A spur wheel is wanted for the tail of a robot's hypoid pinion shaft, 3,000 a year. It also has to pass the nut's clamping force on to the shaft's bearings.

Measure from the rear face of the rear bearing's inner ring, toward the shaft's end. The ring is 16 mm across. Up to 4 mm, a fixed keeper with a 26 mm bore surrounds the shaft. The shaft is 8 mm thick with a 2 mm key from 2 to 14 mm, is threaded M8 × 1 from 15 mm, and ends at 22 mm. The nut is 4 mm thick.

The driving pinion has 32 teeth of module 1, 20°, at a centre distance of 40 mm, with teeth from 5 to 18 mm. The housing is 54 mm across. Peak torque on the wheel is 2.4 N m, at 3,000 rpm, in grease.

At 40 mm between centres, the wheel has 80 − 32 = 48 teeth. It is 50 mm across the tips and clears the housing by 2 mm.

The wheel is also the spacer between nut and bearing. Its length is 17 mm, which leaves 5 mm of shaft for the 4 mm nut. The teeth take up 11 mm of that, from 6 to 17 mm, within the pinion's width and 2 mm clear of the keeper. The rest is a 15 mm hub that passes through the keeper and touches only the bearing's inner ring.

At 2.4 N m the key carries 2.4/0.004 = 600 N. Over 12 mm of length and about 0.8 mm of height that is 62 MPa, so one small key will do. The wheel is turned, hobbed and broached in 16MnCr5, then case-hardened for wear, and its bore is ground afterwards.

The part in CadQuery (millimetres):

```python
"""Spur wheel of the robot's fourth axis, J4. The rear face of the bearing's inner ring lies at z = 80, and the shaft's end toward smaller z."""

import math
import cadquery as cq

BACKLASH = 0.06
KEYS = {8: (2, 1), 14: (5, 2.3), 16: (5, 2.3), 17: (5, 2.3), 19: (6, 2.8)}  # DIN 6885: width, depth in the hub
TAIL, COLLAR = 8, 15  # diameters of the bore and the hub
MODULE, TEETH = 1, 48
START, END = 63, 74
BEARING = 80
EDGE = 0.3


def flank_angle(radius, pitch_radius, thickness):
    """Half the angle of a tooth at that radius."""
    base = pitch_radius * math.cos(math.radians(20))
    roll = [math.acos(min(base / r, 1)) for r in (pitch_radius, radius)]
    return thickness / 2 / pitch_radius + math.tan(roll[0]) - roll[0] - math.tan(roll[1]) + roll[1]


def half_section():
    """The blank's section, with its edges chamfered."""
    tip, hub, bore = MODULE * (TEETH + 2) / 2, COLLAR / 2, TAIL / 2
    return cq.Workplane("XZ").polyline([
        (bore + EDGE, START),
        (tip - EDGE, START),
        (tip, START + EDGE),
        (tip, END - EDGE),
        (tip - EDGE, END),
        (hub, END),
        (hub, BEARING - EDGE),
        (hub - EDGE, BEARING),
        (bore + EDGE, BEARING),
        (bore, BEARING - EDGE),
        (bore, START + EDGE),
    ]).close()


def tooth_gaps():
    """A ring round the wheel, with the teeth left out of it."""
    pitch = MODULE * TEETH / 2
    root, tip = pitch - 1.25 * MODULE, pitch + 1.1 * MODULE
    radii = [root, (root + tip) / 2, tip]
    angles = [flank_angle(r, pitch, math.pi * MODULE / 2 - BACKLASH) for r in radii]

    def flank(k, side):
        middle = 2 * math.pi * k / TEETH
        return [(r * math.cos(middle + side * a), r * math.sin(middle + side * a)) for r, a in zip(radii, angles)]

    outline = cq.Workplane("XY", origin=(0, 0, START)).circle(MODULE * (TEETH / 2 + 3))
    for k in range(TEETH):
        rising, falling = flank(k, -1), flank(k, 1)
        outline = outline.lineTo(*rising[0]) if k else outline.moveTo(*rising[0])
        outline = (
            outline.threePointArc(rising[1], rising[2])
            .lineTo(*falling[2])
            .threePointArc(falling[1], falling[0])
        )
    return outline.close().extrude(END - START)


def hub_keyway(bore):
    width, depth = KEYS[bore]
    return cq.Workplane("XY", origin=(0, 0, START)).box(
        bore / 2 + depth, width, BEARING - START, centered=(False, True, False)
    )


result = (
    half_section()
    .revolve(360, (0, 0, 0), (0, 1, 0))
    .cut(tooth_gaps())
    .cut(hub_keyway(TAIL))
)
```
